The blade frame of a bulldozer pivots on a 120 mm pin at the rear of each arm, and this boss holds the pin. An arm is two 25 mm plates with 130 mm between them; midway between them is the datum. Each plate has a 223 mm hole, whose centre is 1.5 mm above the pin's axis, as the boss lies on the hole's lower side to be welded. The pin has a flange of 204 mm diameter and 15 mm thickness, with four M16 bolts on an 82 mm radius, on the outer side. The hull's bearing loads the pin with up to 430 kN, 136 mm inboard of the datum. The frame lifts and falls in mud. 24 are needed a year.

The load acts outside the boss, so the pin tries to tip in it. Over its length of 180 mm the pressure is 430,000/(120 × 180) = 20 MPa, and tipping adds 6 × 430,000 × 136/(120 × 180²) = 90 MPa at the end. S355 stands that, as the pin does not turn here.

I saw the boss from heavy tube of 220 mm outside diameter and bore it to 120 mm after welding, in line with the other arm. The 50 mm wall has room for four M16 threads, 26 mm deep, with 14 mm of steel inside them and 20 mm outside.

The boss reaches through both plates, flush with their outer faces, and is welded to each, so it also ties them together round the pin. The pin's flange is bolted to its outer end.

CAD program (FreeCAD, mm):

```python
"""Arm boss. Its outer end is on z = 0, 90 mm outboard of the datum between the plates; z points outboard."""

import FreeCAD as App
import Part
from FreeCAD import Vector
from math import cos, radians, sin, tan

PLATE = 25  # frame plates and lugs
PITCHES = {3: 0.5, 5: 0.8, 6: 1, 8: 1.25, 10: 1.5, 12: 1.75, 16: 2, 20: 2.5, 24: 3, 30: 3.5}  # ISO 261, coarse
FORK_GAP = 130
GRIP = FORK_GAP + 2 * PLATE
SLEEVE_D = 220
TRUNNION_D = 120
TRUNNION_BOLT_R = 82


def polar(r, angle, centre=(0, 0)):
    return (centre[0] + r * cos(radians(angle)), centre[1] + r * sin(radians(angle)))


def circle_of(r, count, start=0.0):
    return [polar(r, start + 360 * k / count) for k in range(count)]


def tapped(shape, m, depth, *places):
    """Blind threads, drilled three pitches deeper."""
    core, floor = (m - PITCHES[m]) / 2, depth + 3 * PITCHES[m]
    tip = core * tan(radians(31))
    thread = Part.makeCylinder(m / 2, depth, Vector(0, 0, -depth))
    drill = Part.makeCylinder(core, floor - depth, Vector(0, 0, -floor))
    point = Part.makeCone(0, core, tip, Vector(0, 0, -floor - tip))
    tool = thread.multiFuse([drill, point]).removeSplitter()
    return shape.cut([tool.translated(place) for place in places])


TRUNNION_CIRCLE = circle_of(TRUNNION_BOLT_R, 4, 45)


def make_arm_boss():
    sleeve = Part.makeCylinder(SLEEVE_D / 2, GRIP, Vector(0, 0, -GRIP))
    bore = Part.makeCylinder(TRUNNION_D / 2, GRIP, Vector(0, 0, -GRIP))
    return tapped(sleeve.cut(bore), 16, 26, *(Vector(*c, 0) for c in TRUNNION_CIRCLE))


result = make_arm_boss()
Part.show(result)
```
